Ten frames hold thin slit sheets for a telescope. A finger draws one from a stack into the beam.

Datum: beam axis, x along the travel.

- Clear field: 175 mm.
- Sheet: 0.1 mm thick, kept taut by 3 mm pins on radius 97 mm at 0, 60, 120, 180, 240 and 295°. Its clamp ring takes three M3 screws on that radius, at 30, 150 and 270°.
- Side grooves: 5.16 mm high, with bottoms 230.5 mm apart.
- Stops touch at x = −115 mm, y = ±104 mm. Sprung 4.5 mm balls at x = ±70 mm on the +y side must hold the frame there.
- Finger: 8 mm pin along y at x = −129 mm, tip at y = −5 mm, 2.5 mm play each way, 400 N at stall. Stacked frames move vertically past it.
- Magnets hold the +x edge in the stack.
- A 12 mm bar at y = 85 mm reaches 9.5 mm in from that edge and must block an inverted frame.
- Damp air; from +20 to −10 °C the pins may move 0.05 mm.
- Ten a year.

The magnets call for a magnetic metal, and damp air for a stainless one, so I take 430. Over 30 K its pins move in by 97 × 0.0000104 × 30 = 0.03 mm; aluminium would move 0.07 mm and slacken the sheet.

The frame is laser-cut from 4.76 mm plate, 230 mm square with a 182 mm opening. Only the pin holes are reamed and the M3 holes tapped.

The hook is part of the outline. Its slot is 13 mm wide, for the 8 mm pin and its play, and goes right through the thickness, so stacked frames can pass the finger. The outer jaw is 8 mm wide. 400 N acting about 17.5 mm from its root gives 138 MPa. If it all acted near the jaw's tip, 26 mm out, the stress would be about 205 MPa, where 430 can start to yield, so the drive's stall force must not be raised.

Two notches with 40° flanks in the +y edge let the balls push the frame against both guide and stops. The corners taper by 3 mm over 15 mm to lead it in. A notch 14 mm wide and 11 mm deep, off centre, passes the key bar only when the frame is the right way up.

The part in CadQuery (millimetres):

```python
"""Mask frame. The hook at its nose takes the changer's finger."""

import math
import cadquery as cq


def polar(r, angle, at=(0, 0)):
    return (at[0] + r * math.cos(math.radians(angle)), at[1] + r * math.sin(math.radians(angle)))


def circle(r, count, start=0, at=(0, 0)):
    return [polar(r, start + 360 * k / count, at) for k in range(count)]


def both(v):
    return (-v, v)


def outline_plate(points, t):
    """A plate on z = 0 with a closed outline; a third number rounds that corner."""
    plate = cq.Workplane("XY").polyline([p[:2] for p in points]).close().extrude(t)
    for x, y, radius in (p for p in points if len(p) == 3):
        corner = cq.selectors.NearestToPointSelector((x, y, t / 2))
        plate = plate.edges("|Z").edges(corner).fillet(radius)
    return plate


OVERRUN = 5  # the finger's play in the hook, both ways together
MASK_W = 230
MASK_T = 4.76
HOOK_X = -129
HOOK_PLAY = OVERRUN / 2
PLUNGER_X = both(70)
PLUNGER_BALL = 4.5
MASK_NOSE = (15, 3)
NOTCH_W, NOTCH_DEPTH, NOTCH_FLANK, NOTCH_DIP = 6, 1.5, math.radians(40), 0.6
NOTCH_START = (PLUNGER_BALL / 2 - (PLUNGER_BALL / 2 - NOTCH_DIP) * math.cos(NOTCH_FLANK)) / math.sin(NOTCH_FLANK)  # from the seated ball back to the notch's corner
SHEET_PIN_R = 97
SHEET_ANGLES = (0, 60, 120, 180, 240, 295)
SHEET_PINS, SHEET_SCREWS = [polar(SHEET_PIN_R, a) for a in SHEET_ANGLES], circle(SHEET_PIN_R, 3, 30)
MASK_KEY_Y, MASK_KEY_W = 85, 12  # a bar that only a mask which is the right way up can pass
FINGER_D = 8

w, jaw, (along, across), run = MASK_W / 2, FINGER_D / 2 + HOOK_PLAY, MASK_NOSE, NOTCH_DEPTH / math.tan(NOTCH_FLANK)
hook = [(-w, 14, 3), (HOOK_X + jaw, 14, 1), (HOOK_X + jaw, -13, 2), (HOOK_X - jaw, -13, 2), (HOOK_X - jaw, 14, 1), (HOOK_X - jaw - 8, 14, 2), (HOOK_X - jaw - 8, -24, 5), (-w, -24, 5)]
key = [(w - inward, MASK_KEY_Y + side * (MASK_KEY_W / 2 + 1), 1) for side, inward in ((-1, 0), (-1, 11), (1, 11), (1, 0))]
notches = [(x - NOTCH_START + u, w - v) for x in PLUNGER_X[::-1] for u, v in ((NOTCH_W, 0), (NOTCH_W - run, NOTCH_DEPTH), (run, NOTCH_DEPTH), (0, 0))]
edge = [(-w, across - w, 2), (along - w, -w, 10), (w - along, -w, 10), (w, across - w, 2), *key, (w, w - across, 2), (w - along, w, 10), *notches, (along - w, w, 10), (-w, w - across, 2), *hook]

result = (
    outline_plate(edge, MASK_T)
    .faces(">Z")
    .workplane(origin=(0, 0, MASK_T))
    .pushPoints([(0, 0)])
    .hole(182)
    .pushPoints(SHEET_PINS)
    .hole(2.98)
    .pushPoints(SHEET_SCREWS)
    .hole(3)
)
```
